We need a trim board for the outside of a glider's base, one on each side, 800 a year. It only dresses the plain side and carries nothing.

It lies flat on the outer face of a 38 mm thick upright board, centred 117 mm above the floor and over the middle of the arch in the board's lower edge. That is 28 mm ahead of the middle of the board's length, as its rear foot reaches further out than the front one. At that point the board runs from 48 to 235 mm above the floor. The inner face of the board can be reached with a driver.

Chair posts swing past 38 mm outside the mounting face. Beyond 150 mm to either side of the centre, links and bolt ends pass close to the board, so stay inside that. The trim is seen from the front and side at close range, so no fixing may show. It stays out in all weathers and gets kicked now and then.

Nothing here needs strength, so the cheapest piece that looks finished wins: a length cut from round-edged HDPE strip, 19 × 70, with 3 mm edges.

At 296 mm long it ends 148 mm from the centre, inside the room allowed. Its 19 mm thickness leaves another 19 mm to the passing posts.

Three screws come through the upright board from behind, so the face stays clean. A 5 × 50 screw with its head sunk 4 mm reaches 50 + 4 - 38 = 16 mm into the batten and stops 3 mm short of the outer face. The pilots are therefore drilled only 16 mm deep, so that just the drill's point goes further.

The screws are staggered, 18 mm above and below the centre line and 100 mm apart along it. This keeps the strip from rocking on a single row.

CAD program (FreeCAD, mm):

```python
"""Batten. Dresses the base between the posts, and carries no load.

The origin is its middle, 117 mm above the floor; y runs along it, z up, and its -x face lies on the upright board.
"""

import FreeCAD as App
import Part
from FreeCAD import Vector

THICK, THIN, EDGE_R = 38, 19, 3
BASE_X = 214  # inner face of the upright board, from the middle of the glider
RAIL_X = BASE_X + THICK  # outer face of the upright board, which the batten lies on
BATTEN_L, BATTEN_H = 296, 70
BATTEN_SCREW_AT, BATTEN_SINK = ((-100, 18), (0, -18), (100, 18)), 4  # from its middle; the heads lie deep, for a longer bite
SHORT_SCREW = (5, 50)
PILOT = {4: 3, 5: 3.5}

batten = Part.makeBox(THIN, BATTEN_L, BATTEN_H, Vector(-THIN / 2, -BATTEN_L / 2, -BATTEN_H / 2))
long_edges = [e for e in batten.Edges if e.BoundBox.YLength > BATTEN_L / 2]
batten = batten.makeFillet(EDGE_R, long_edges)

# close under the outer face: only the drill's point passes the screw's tip
pilot_depth = BASE_X + BATTEN_SINK + SHORT_SCREW[1] - RAIL_X
pilots = [
    Part.makeCylinder(PILOT[SHORT_SCREW[0]] / 2, pilot_depth, Vector(-THIN / 2, y, z), Vector(1, 0, 0))
    for y, z in BATTEN_SCREW_AT
]

result = batten.cut(pilots)
Part.show(result)
```
